A satellite receiver with a built-in compass rides on top of a helicopter's tail boom, away from the ignition. It needs a seat.

- Receiver: 50 mm diameter, 12 mm high, 30 g, flat underneath, held with double-sided foam tape.
- Below: a clamp with a flat pad, 26 mm across the boom and 12 mm along it. Two M3 threads, 5.8 mm deep, lie 9 mm either side of the pad's centre, which is the datum; the receiver is centred on it.
- Nothing may stand proud under the tape.
- Nothing magnetic in the seat itself.
- Vibration: allow ten times the receiver's weight, 3 N.
- Sun, rain and spray drift, 0 to 45 °C.
- Yearly need: 200.

The load is only 3 N, so the job is to widen a 26 × 12 mm pad to a 50 mm receiver with little weight and no magnetic material. Nylon does that. At 200 a year a mould wouldn't pay for itself on so small a piece, so it is printed from powder.

The seat is a disc 54 mm across, which leaves a 2 mm rim round the receiver, and 5.5 mm thick. Underneath it tapers from a 32 mm flat, enough to cover the pad, to a rim 2.5 mm thick. That takes material away where nothing bears.

Two 3.4 mm holes match the pad's threads. Their 6.5 mm counterbores are 2.5 mm deep, so an M3 button head, 1.65 mm high, lies below the tape. Under each head 3 mm of nylon remains, and an 8 mm screw then has 5 mm of thread in the clamp. Both screws lie right under the compass, where the usual ones of hardened steel would disturb it. They must be of A4 stainless steel, which is all but non-magnetic and ample for 3 N.

The part in CadQuery (millimetres):

```python
"""Aerial mount."""

import cadquery as cq

CLEAR = {3: 3.4, 4: 4.5, 5: 5.5, 6: 6.6}
SIDES = (1, -1)  # port, starboard

screws = [(s * 9, 0) for s in SIDES]
piece = (
    cq.Workplane("XZ")
    .polyline([(0, 0), (16, 0), (27, 3), (27, 5.5), (0, 5.5)])
    .close()
    .revolve(360, (0, 0), (0, 1))
    .copyWorkplane(cq.Workplane("XY", origin=(0, 0, 5.5)))
    .pushPoints(screws)
    .cboreHole(CLEAR[3], 6.5, 2.5)
)

result = piece
```
